- Wall between a servo motor's brake and its encoder; it carries the rear bearing. 3,000 a year.
- Datum: housing end face, z = 0, rearward positive.
- Housing: bore 80.5 H7; M4 screws at (±25, ±40.5).
- Encoder cover: bore 80.5, rim 90.4 across, face at z = 9; M4 screws at (±40.5, ±25).
- O-ring of 1.5 cord in each bore.
- Bearing 35 x 11, front face at z = -8, free to slide; spring washer 1.7 high behind it.
- Brake: back at z = -6, centring recess 42, three M4 on a 54 circle at 60°, 180° and 300°, 3 mm dowel at 240°.
- Encoder: two M3 at y = ±29, z = 15.
- Brake socket and leads pass at radius 30, from -35° to 20°. Earth screw M4 at radius 31, 41°.
- Loads: 51 N across, 60 N along, 6 N m from the brake. Up to 120 °C.

So many seats, bosses and openings on one plate call for a die casting in A380. Turning, drilling and tapping then finish only the working faces.

A spigot 6 mm long stands on each side. The front one fits js7, because it centres the rotor. The rear one has 0.06 mm of play, since it only holds a cover. A groove beside the front spigot cores out what would be a thick rim.

The hub reaches forward to z = -8. Its bore is 12.7 mm deep, which takes the bearing and the compressed washer. Its outside ends in a nose of 41.97 mm that centres the brake, with 3.5 mm of wall between the two.

The web is 3.5 mm thick. A crescent 9 mm wide lets the socket and leads through, and bosses give the small screws their thread. The housing screws are countersunk because the cover's rim overlaps their heads.

CAD program (CadQuery, mm):

```python
"""Rear shield."""

import math
import cadquery as cq

SIZE = 91  # across the flats
FLANGE_T = 6
HOUSING_L = 225
SHIELD_T = 9
NOTCH_R = 5.5  # in the four corner recesses
PORT_ALONG, PORT_OUT = 25, 40.5  # the eight screw places: along a face, and out from the axis
LEAD_IN = 0.5
DRAFT_OUT, DRAFT_IN = 1.6, 3  # of the die castings
CAST_R, STOCK = 1, 0.5  # their inside corners, and the stock on faces that are machined
TAP_DRILL = {2.5: 2.05, 3: 2.5, 4: 3.3, 5: 4.2}
CLEAR = {2.5: 2.7, 3: 3.4, 4: 4.5}
SINK_D = 8
SINK_BORE = 0.4
REAR_BORE = 80.5
SPIGOT_L, SPIGOT_WALL, CUP_PLAY = 6, 3, 0.06  # the front one centres the rotor, and fits the housing H7/js7; the rear one has play in the encoder cover
GROOVE_W = 2.1
GROOVE_DEPTH = 1.15
GROOVE_AT = 1.8
REAR_BEARING = (15, 21.4, 35, 11)
WAVE_HIGH = 1.7
ARM_W = 61.5
REAR_WEB_FROM, REAR_WEB_TO = 4, 7.5
REAR_HUB_D, REAR_NOSE_D, REAR_NOSE_H, REAR_EYE_D = 43, 42, 2, 24
BOSS_D, LEAD_DEPTH = 8, 6.5
RELIEF_D, RELIEF_DEPTH = 87.6, 4.5  # groove that cores the rim out, under the housing's end
CRESCENT_R, CRESCENT_W, CRESCENT_ENDS = 30, 9, (-35, 20)  # way for the brake's socket and for the earth, brake and thermal leads
EARTH_R = 31
EARTH_ANGLE = 41
EARTH_THREAD = 6
DOWEL_D = 3
DOWEL_IN = 5
DOWEL_ANGLE = 240
BRAKE_CIRCLE = 54
BRAKE_PLAY = 0.03  # of the brake's body on the shield's nose
BRAKE_ANGLES = (60, 180, 300)
COUPLING_SPAN = 58
COUPLING_THREAD = 7
SHIELD_AT = FLANGE_T + HOUSING_L
BRAKE_FACE = SHIELD_AT - SPIGOT_L
REAR_BEARING_AT = BRAKE_FACE - REAR_NOSE_H
WAVE_AT = REAR_BEARING_AT + REAR_BEARING[3]
BODY_PORTS = [(x * PORT_ALONG, y * PORT_OUT) for x, y in ((1, 1), (-1, 1), (-1, -1), (1, -1))]
LUG_PORTS = [(y, x) for x, y in BODY_PORTS]
COUPLING_HOLES = [(0, COUPLING_SPAN / 2), (0, -COUPLING_SPAN / 2)]


def polar(r, angle, *z):
    return (r * math.cos(math.radians(angle)), r * math.sin(math.radians(angle)), *z)


def lean(depth, angle):
    return depth * math.tan(math.radians(angle))


BRAKE_HOLES = [polar(BRAKE_CIRCLE / 2, a) for a in BRAKE_ANGLES]
EARTH_HOLE, DOWEL_HOLE = polar(EARTH_R, EARTH_ANGLE), polar(BRAKE_CIRCLE / 2, DOWEL_ANGLE)


def outline(flat, points):
    """A closed wire on the workplane through (u, v) or (u, v, corner radius); the first point is a sharp one."""
    corners = [cq.Vector(p[0], p[1]) for p in points]
    flat = flat.moveTo(*points[0][:2])
    for i in range(1, len(points)):
        corner = corners[i]
        if len(points[i]) == 2:
            flat = flat.lineTo(corner.x, corner.y)
            continue
        radius = points[i][2]
        back = (corners[i - 1] - corner).normalized()
        ahead = (corners[(i + 1) % len(points)] - corner).normalized()
        half = back.getAngle(ahead) / 2
        start = corner + back * (radius / math.tan(half))
        middle = corner + (back + ahead).normalized() * (radius / math.sin(half) - radius)
        end = corner + ahead * (radius / math.tan(half))
        flat = flat.lineTo(start.x, start.y).threePointArc((middle.x, middle.y), (end.x, end.y))
    return flat.close()


def turned(points):
    """The solid whose half section goes through (radius, z), revolved about z."""
    return outline(cq.Workplane("XZ"), points).revolve(360, (0, 0, 0), (0, 1, 0))


def cross(width):
    """The body's outline: a square with four corner recesses."""
    a, b = SIZE / 2, width / 2
    return [
        (a, -b), (a, b), (b, b, NOTCH_R),
        (b, a), (-b, a), (-b, b, NOTCH_R),
        (-a, b), (-a, -b), (-b, -b, NOTCH_R),
        (-b, -a), (b, -a), (b, -b, NOTCH_R),
    ]


def spigot(bore, root, way, play=0):
    """(radius, z) of a spigot with its O-ring groove, from its root to its end."""
    r, floor = (bore - play) / 2, bore / 2 - GROOVE_DEPTH
    steps = [(r, 0), (r, GROOVE_AT), (floor, GROOVE_AT), (floor, GROOVE_AT + GROOVE_W), (r, GROOVE_AT + GROOVE_W), (r, SPIGOT_L - LEAD_IN), (r - LEAD_IN, SPIGOT_L)]
    return [(radius, root + way * z) for radius, z in steps]


def tapped(d, thread, drill):
    """A blind tapped hole from z = 0 downward, with the drill's point."""
    core = TAP_DRILL[d] / 2
    return turned([(0, 0), (0, -drill - lean(core, 20)), (core, -drill), (core, -thread), (d / 2, -thread), (d / 2, 0)])


def countersunk(depth):
    """The hole for a countersunk M4, from z = 0 downward."""
    r = CLEAR[4] / 2
    return turned([(0, 0), (0, -depth), (r, -depth), (r, r - SINK_D / 2 - SINK_BORE), (SINK_D / 2, -SINK_BORE), (SINK_D / 2, 0)])


NOSE_END, SEAT_FLOOR = -SPIGOT_L - REAR_NOSE_H, WAVE_AT + WAVE_HIGH - SHIELD_AT
REAR_SEAT = [(REAR_BEARING[2] / 2 + LEAD_IN, NOSE_END), (REAR_BEARING[2] / 2, NOSE_END + LEAD_IN), (REAR_BEARING[2] / 2, SEAT_FLOOR), (REAR_EYE_D / 2 - 1, SEAT_FLOOR)]  # (radius, z), H7
REAR_NOSE = [((REAR_NOSE_D - BRAKE_PLAY) / 2 - LEAD_IN, NOSE_END), ((REAR_NOSE_D - BRAKE_PLAY) / 2, NOSE_END + LEAD_IN), ((REAR_NOSE_D - BRAKE_PLAY) / 2, -SPIGOT_L)]  # centres the brake
COUPLING_DRILL, DOWEL_DRILL = COUPLING_THREAD + 1.5, DOWEL_IN + 1.5


def hub_plan(flat, hub, boss):
    """The hub's outline with the bosses of the brake and its dowel, their inside corners rounded."""
    corner = 2 * CAST_R
    turn = math.degrees(math.asin((boss + corner) / (hub + corner)))  # from a boss's middle to the end of its rounding
    along = math.sqrt((hub + corner) ** 2 - (boss + corner) ** 2)
    out = BRAKE_CIRCLE / 2

    def at(u, v, angle):
        return polar(math.hypot(u, v), angle + math.degrees(math.atan2(v, u)))

    angles = sorted((*BRAKE_ANGLES, DOWEL_ANGLE))
    last = angles[-1] - 360
    flat = flat.moveTo(*polar(hub, last + turn))
    for angle in angles:
        flat = (
            flat.threePointArc(polar(hub, (last + angle) / 2), polar(hub, angle - turn))
            .tangentArcPoint(at(along, -boss, angle), relative=False)
            .lineTo(*at(out, -boss, angle))
            .threePointArc(polar(out + boss, angle), at(out, boss, angle))
            .lineTo(*at(along, boss, angle))
            .tangentArcPoint(polar(hub, angle + turn), relative=False)
        )
        last = angle
    return flat.close()


def rear_casting():
    """As it leaves the die, which parts at the plate's inner face."""
    ring, hub, top, low, rim = REAR_BORE / 2 - SPIGOT_WALL, REAR_HUB_D / 2, SHIELD_T + SPIGOT_L, -SPIGOT_L - STOCK, REAR_BORE / 2 + 0.3
    seat, floor, boss = REAR_BEARING[2] / 2 - 0.3, SEAT_FLOOR - STOCK, BOSS_D / 2 - 0.5

    # between hub and spigot, round the bosses of the brake and its dowel
    core = hub_plan(cq.Workplane("XY", origin=(0, 0, low)), hub, boss).extrude(REAR_WEB_FROM - low, taper=-DRAFT_IN)
    room = (
        cq.Workplane("XY", origin=(0, 0, low))
        .circle(ring)
        .extrude(REAR_WEB_FROM - low, taper=DRAFT_IN)
        .cut(core)
        .edges(">Z")
        .fillet(CAST_R)
    )

    casting = (
        outline(cq.Workplane("XY", origin=(0, 0, -STOCK)), cross(ARM_W))
        .extrude(SHIELD_T + 2 * STOCK, taper=DRAFT_OUT)
        .cut(cq.Workplane("XY", origin=(0, 0, -STOCK - 1)).circle(RELIEF_D / 2 + 0.5).extrude(SHIELD_T + 2 * STOCK + 2))
        .union(turned([
            (seat, NOSE_END), (seat - lean(floor - NOSE_END, DRAFT_IN), floor, CAST_R), (REAR_EYE_D / 2 + 0.35, floor), (REAR_EYE_D / 2, REAR_WEB_TO),
            (ring - lean(top - REAR_WEB_TO, DRAFT_IN + 1), REAR_WEB_TO, CAST_R), (ring, top), (rim, top), (rim + 0.25, SHIELD_T + STOCK, CAST_R),
            (RELIEF_D / 2 + 0.8, SHIELD_T + STOCK), (RELIEF_D / 2 + 0.8, -STOCK), (RELIEF_D / 2, -STOCK), (RELIEF_D / 2 - lean(RELIEF_DEPTH + STOCK, DRAFT_IN + 1), RELIEF_DEPTH, 0.8 * CAST_R),
            (rim + lean(RELIEF_DEPTH - low, DRAFT_IN), RELIEF_DEPTH, 0.8 * CAST_R), (rim, low), (hub - 0.1, low), (hub - 0.2, NOSE_END)]))
        .cut(room)
    )

    # pad for the earth screw's thread
    pad = REAR_WEB_TO - EARTH_THREAD
    foot = boss + lean(REAR_WEB_FROM - pad, DRAFT_IN + 2)
    earth_pad = turned([(0, REAR_WEB_FROM + 1), (foot + CAST_R, REAR_WEB_FROM + 1), (foot + CAST_R, REAR_WEB_FROM), (foot, REAR_WEB_FROM, CAST_R), (boss, pad), (0, pad)])
    casting = casting.union(earth_pad.translate((*EARTH_HOLE, 0)))

    # bosses for the encoder's spring plate
    foot = boss + lean(top - REAR_WEB_TO, DRAFT_IN + 1)
    coupling_boss = turned([(0, REAR_WEB_TO - 1), (foot + 1.5 * CAST_R, REAR_WEB_TO - 1), (foot + 1.5 * CAST_R, REAR_WEB_TO), (foot, REAR_WEB_TO, CAST_R), (boss, top), (0, top)])
    for x, y in COUPLING_HOLES:
        casting = casting.union(coupling_boss.translate((x, y, 0)))

    # the crescent is widest at the web's inner face
    web = REAR_WEB_TO - REAR_WEB_FROM
    half = CRESCENT_W / 2 + lean(web, 2 * DRAFT_IN)
    inner, outer = CRESCENT_R - half, CRESCENT_R + half
    start, end = CRESCENT_ENDS
    crescent = (
        cq.Workplane("XY", origin=(0, 0, REAR_WEB_FROM))
        .moveTo(*polar(inner, start))
        .threePointArc(polar(inner, 0), polar(inner, end))
        .tangentArcPoint(polar(outer, end), relative=False)
        .threePointArc(polar(outer, 0), polar(outer, start))
        .tangentArcPoint(polar(inner, start), relative=False)
        .close()
        .extrude(web, taper=2 * DRAFT_IN)
    )
    casting = casting.cut(crescent)

    for ports, d in ((BODY_PORTS, CLEAR[4]), (LUG_PORTS, TAP_DRILL[4])):  # cored leads for the drill
        leads = (
            cq.Workplane("XY", origin=(0, 0, SHIELD_T + STOCK - LEAD_DEPTH))
            .pushPoints(ports)
            .circle(d / 2 - lean(LEAD_DEPTH, DRAFT_IN + 0.7))
            .extrude(LEAD_DEPTH, taper=-(DRAFT_IN + 0.7))
        )
        casting = casting.cut(leads)
    return casting


def drilled(points, d):
    """Straight holes through the whole shield."""
    return cq.Workplane("XY", origin=(0, 0, NOSE_END - 1)).pushPoints(points).circle(d / 2).extrude(SHIELD_T + SPIGOT_L - NOSE_END + 2)


shield = (
    rear_casting()
    .cut(turned([*spigot(REAR_BORE, 0, -1), *REAR_NOSE[::-1], (SIZE, NOSE_END), (SIZE, 0)]))
    .cut(turned([*spigot(REAR_BORE, SHIELD_T, 1, CUP_PLAY), (SIZE, SHIELD_T + SPIGOT_L), (SIZE, SHIELD_T)]))
    .cut(turned([(0, NOSE_END), *REAR_SEAT, (0, SEAT_FLOOR)]))
    .cut(drilled(BRAKE_HOLES, CLEAR[4]))
)
for x, y in COUPLING_HOLES:
    shield = shield.cut(tapped(3, COUPLING_THREAD, COUPLING_DRILL).translate((x, y, SHIELD_T + SPIGOT_L)))

dowel = cq.Workplane("XY", origin=(*DOWEL_HOLE, -SPIGOT_L))
shield = shield.cut(dowel.circle(DOWEL_D / 2).extrude(DOWEL_IN + 0.5, combine=False))  # H7
shield = shield.cut(dowel.circle(DOWEL_D / 2 - 0.1).extrude(DOWEL_DRILL, combine=False))

for x, y in BODY_PORTS:
    shield = shield.cut(countersunk(SHIELD_T).translate((x, y, SHIELD_T)))
shield = shield.cut(drilled([*LUG_PORTS, EARTH_HOLE], 4))  # M4

result = shield
```
